Under a mains power supply the solder leads come too close to an earthed steel floor. This part insulates the floor.

- Supply board: 76.2 x 50.8 mm, its underside 8.8 mm above the steel, leads up to 3 mm long.
- It stands on four metal standoffs, 4.2 mm across, at 69.9 x 44.5 mm round the board's centre.
- Bare mains parts need 6 mm to earthed metal, or insulation between. Mains is 264 V at most.
- On the floor, beside the long edges, a cable bridge starts 31 mm from the centre on one side and a raised seat 33 mm on the other.
- It must stay put when the box is turned over, and must not feed a flame.
- Needed: 3,000 a year.

Leads of 3 mm leave 5.8 mm of air, just short of 6 mm, so a solid layer has to lie between. I choose flame-retardant polycarbonate film with adhesive on its back, 0.5 mm thick. At a typical 15 kV/mm it stands about 7.5 kV, far above the mains.

The sheet is 88 x 62 mm, so it reaches 5.9 mm past the board's ends and 5.6 mm past its sides. That also lengthens the path round its edge. The width uses all the room there is: one long edge lies right against the foot of the cable bridge, so the film has to be laid with care.

Four 5 mm holes clear the standoffs by 0.4 mm all round and keep more than 6 mm of film to the nearest edge. Corners of 3 mm radius are less likely to peel. One die cuts it all.

CAD program (CadQuery, mm):

```python
"""Barrier."""

import cadquery as cq

SUPPLY_HOLES = (69.9, 44.5)
BARRIER_W, BARRIER_L, BARRIER_R, BARRIER_T, BARRIER_HOLE = 62, 88, 3, 0.5, 5

result = (
    cq.Workplane("XY")
    .box(BARRIER_L, BARRIER_W, BARRIER_T, centered=(True, True, False))
    .edges("|Z")
    .fillet(BARRIER_R)
    .faces(">Z")
    .workplane(origin=(0, 0, BARRIER_T))
    .rarray(*SUPPLY_HOLES, 2, 2)
    .hole(BARRIER_HOLE)
)
```
